- Takes the turn of a switch's handle at the front to a crank at the rear, through four poles.
- Datum: rear face of the crank; distances run forwards. The crank is 4 mm thick and fixed rigidly to the shaft.
- A 3 mm drive pin crosses the shaft at 165.7 mm and brings in the torque.
- The handle's die-cast hub turns on the shaft from 168 to 184 mm.
- Plastic sleeves and a bush between crank and pin turn independently. Their bores narrow to 8.2 mm.
- The box's front wall is at 184.5 mm. A spring passes 2.5 mm behind the crank.
- Worst torque: 4.5 N m, when the handle is forced.
- Greased, indoors; 3,000 a year.

The sleeves leave 8.2 mm, so 8 mm bright bar fits as it comes and needs no turning. It is sawn to 184 mm and cross drilled 3 mm for the pin.

That hole is the weakest place. It cuts the torsional section from 101 to about 68.5 mm³, so 4.5 N m gives 4,500 / 68.5 = 66 MPa, which is little for S355 steel. S355 also welds well, and the crank is welded on.

The bar stands 1.5 mm out behind the crank. This gives the weld a shoulder and still clears the spring by 1 mm. At the front it ends 2 mm short of the wall and supports most of the handle's hub. The hole is 167.2 mm from the rear end. Zinc plating follows the welding.

The model, in build123d:

```python
"""Shaft. Z runs forwards from its rear end, which lies 1.5 mm behind the crank's rear face."""

from build123d import *

CUT = Mode.SUBTRACT
PITCH, COPPER = 29, 2
POLES = [(k - 1.5) * PITCH + COPPER / 2 for k in range(4)]
STACK = 2.5 * PITCH
SLEEVE_GAP = 5.2
DOG_L = 12
PLATE = 2
CRANK_T = 4
CRANK_Y = STACK + PLATE + CRANK_T + 0.5
SHAFT = 8
SHAFT_L = 184
SHAFT_REAR = CRANK_Y + CRANK_T + 1.5
PIN = 3
DRIVE_PIN_Y = POLES[0] - PITCH + SLEEVE_GAP / 2 - DOG_L - PIN / 2 - 0.3


def raised(sketch, z0, z1, draft=0, mode=Mode.ADD, on=Plane.XY, blend=0):
    """Extrudes a sketch from z0 to z1, narrowing by the draft, its far edges rounded by the blend."""
    solid = Solid.extrude_taper(sketch.face(), (0, 0, abs(z1 - z0)), draft) if draft else Solid.extrude(sketch.face(), (0, 0, abs(z1 - z0)))
    if blend:
        solid = solid.fillet(blend, solid.edges().group_by(Axis.Z)[-1])
    add(on.offset(z0) * (solid if z1 > z0 else solid.mirror(Plane.XY)), mode=mode)


def pegs(places, d, z0, z1, **how):
    """Round bosses or holes."""
    for place in places:
        with BuildSketch() as s, Locations(place):
            Circle(d / 2)
        raised(s.sketch, z0, z1, **how)


with BuildPart() as p:
    pegs([(0, 0)], SHAFT, 0, SHAFT_L)
    pegs([(0, SHAFT_REAR - DRIVE_PIN_Y)], PIN, -SHAFT, SHAFT, mode=CUT, on=Plane.YZ)

result = p.part
```
